Needed: the plate at the front of a circular saw's base that holds and shows the bevel angle. Datum: x forward from the front face of the mild steel base that carries it; y from the blade's seat toward the motor; z up from the sole.

The saw tilts about an axis at y 3, z 12. A 6 mm stud, 38 mm from that axis, stands 12 degrees above horizontal when the saw is square and 57 degrees at full bevel, where this plate must stop it. The square stop is elsewhere and adjustable by 2 degrees. A knob clamps the stud with a 12 mm washer. The tilting bracket has a reading edge at 24 degrees when square, seen from behind.

A rivet head 6.6 mm across stands out on the tilt axis. A line guide is screwed on in front by an M3 screw at x 7.5, y 4, low over the board. Dusty, outdoor use. 100,000 a year.

One stamping can do all of it: clamp face, scale and foot. I use 2 mm DC01, which welds to the base and is painted afterwards.

The upright has an arc slot 6.2 mm wide at 38 mm radius. Its centreline runs from 10 to 57 degrees, so its upper end stops the stud at full bevel, and the lower end leaves 2 degrees for setting the square stop. The plate's outer edge stays at least 48 mm from the tilt axis, which leaves 6.9 mm or more outside the slot for the washer to press on.

Near the tilt axis the upright drops to a strip 8 mm high, 0.7 mm below the rivet's head.

The foot is bent forward at sole level. A drawn collar adds 1.3 mm to the sheet, so the M3 thread is 3.3 mm long without a nut under the sole.

Ten ticks, 5 degrees apart, are pressed 0.2 mm into the rear face, where the bracket's edge passes.

The part in FreeCAD (millimetres):

```python
"""Quadrant. The base's front face, the brief's x = 0, lies at x = 110 here; y and z are the brief's."""

from math import cos, radians, sin, tan
import FreeCAD as App
import Part
from FreeCAD import Vector


def around(r, angle, centre=(0, 0)):
    return centre[0] + r * cos(radians(angle)), centre[1] + r * sin(radians(angle))


BASE_X = (-119.5, 110)
SHEET_T = 2
PIVOT = (3, 12)
BEVEL = 45
BEVEL_R, BEVEL_START, QUADRANT_R = 38, 12, 48
PAST_SQUARE, INDEX_ANGLE = 2, 24  # the slot's spare travel for the squaring screw, and the bracket's edge that reads the scale
FOOT_X, FOOT_Y, GUIDE_SCREW = 125, (-22, 62), (117.5, 4)


def outline(corners):
    """Sketches a polygon; a third number rounds that corner."""
    points = [Vector(c[0], c[1], 0) for c in corners]
    edges = []
    last = points[-1]  # the last corner stays sharp
    for i, corner in enumerate(corners):
        point = points[i]
        if len(corner) == 2:
            edges.append(Part.LineSegment(last, point).toShape())
            last = point
            continue
        r = corner[2]
        before = (points[i - 1] - point).normalize()
        after = (points[i + 1] - point).normalize()
        half = before.getAngle(after) / 2
        start = point + before * (r / tan(half))
        end = point + after * (r / tan(half))
        middle = point + (before + after).normalize() * (r / sin(half) - r)
        edges.append(Part.LineSegment(last, start).toShape())
        edges.append(Part.Arc(start, middle, end).toShape())
        last = end
    return Part.Face(Part.Wire(edges))


def arc_slot(r, start, end, width, centre):
    """Draws a slot along an arc."""
    middle = (start + end) / 2
    inner, outer = r - width / 2, r + width / 2
    points = [
        around(outer, start, centre),
        around(outer, middle, centre),
        around(outer, end, centre),
        around(width / 2, end + 90, around(r, end, centre)),
        around(inner, end, centre),
        around(inner, middle, centre),
        around(inner, start, centre),
        around(width / 2, start - 90, around(r, start, centre)),
        around(outer, start, centre),
    ]
    points = [Vector(x, y, 0) for x, y in points]
    return Part.Face(Part.Wire([Part.Arc(*points[i:i + 3]).toShape() for i in range(0, 8, 2)]))


TIGHT_BEND, COLLAR_H = 1, 1.3


def tapped_collar(body, at, d, z):
    """A drawn and tapped collar that stands on a sheet whose underside is at z."""
    collar = Part.makeCylinder((d + SHEET_T) / 2, COLLAR_H, Vector(*at, z + SHEET_T))
    bore = Part.makeCylinder(d / 2, SHEET_T + COLLAR_H, Vector(*at, z))
    return body.fuse(collar).cut(bore)


FOOT_Z = TIGHT_BEND + SHEET_T
TICKS, TICK_R, TICK = [INDEX_ANGLE + a for a in range(0, BEVEL + 1, 5)], 44.5, (3, 0.6)


def quadrant_upright():
    profile = outline([
        (FOOT_Y[0], FOOT_Z),
        (FOOT_Y[0], 8, 2),
        (11, 8, 2),
        (13, PIVOT[1] + QUADRANT_R - 0.2, 3),
        (*around(QUADRANT_R / cos(radians(37)), 37, PIVOT), QUADRANT_R - 8),
        (PIVOT[0] + QUADRANT_R, 8, 2),
        (FOOT_Y[1], 8, 2),
        (FOOT_Y[1], FOOT_Z),
    ])
    slot = arc_slot(BEVEL_R, BEVEL_START - PAST_SQUARE, BEVEL_START + BEVEL, 6.2, PIVOT)
    thickness = Vector(0, 0, SHEET_T)
    upright = profile.extrude(thickness).cut(slot.extrude(thickness))
    # stands the sheet up: x turns to y, y to z and z to x
    upright.Placement = App.Placement(Vector(BASE_X[1], 0, 0), App.Rotation(Vector(1, 1, 1), 120))
    return upright


def foot_bend():
    """The quarter bend between the upright and the foot."""
    centre = (BASE_X[1] + FOOT_Z, FOOT_Z)

    def at(r, angle):
        x, z = around(r, angle, centre)
        return Vector(x, FOOT_Y[0], z)

    profile = Part.Wire([
        Part.Arc(at(FOOT_Z, 180), at(FOOT_Z, 225), at(FOOT_Z, 270)).toShape(),
        Part.LineSegment(at(FOOT_Z, 270), at(TIGHT_BEND, 270)).toShape(),
        Part.Arc(at(TIGHT_BEND, 270), at(TIGHT_BEND, 225), at(TIGHT_BEND, 180)).toShape(),
        Part.LineSegment(at(TIGHT_BEND, 180), at(FOOT_Z, 180)).toShape(),
    ])
    return Part.Face(profile).extrude(Vector(0, FOOT_Y[1] - FOOT_Y[0], 0))


QUADRANT_FOOT = [(BASE_X[1] + FOOT_Z, FOOT_Y[0]), (121.5, FOOT_Y[0], 1), (121.5, 34, 2), (FOOT_X, 40, 2), (FOOT_X, FOOT_Y[1], 2), (BASE_X[1] + FOOT_Z, FOOT_Y[1])]


def make_quadrant():
    foot = outline(QUADRANT_FOOT).extrude(Vector(0, 0, SHEET_T))
    quadrant = quadrant_upright().multiFuse([foot_bend(), foot])
    quadrant = tapped_collar(quadrant, GUIDE_SCREW, 3, 0).removeSplitter()
    corner = Vector(BASE_X[1], PIVOT[0] + TICK_R - TICK[0] / 2, PIVOT[1] - TICK[1] / 2)
    for angle in TICKS:
        tick = Part.makeBox(0.2, *TICK, corner)
        tick.rotate(Vector(BASE_X[1], *PIVOT), Vector(1, 0, 0), angle)
        quadrant = quadrant.cut(tick)
    return quadrant


result = make_quadrant()
Part.show(result)
```
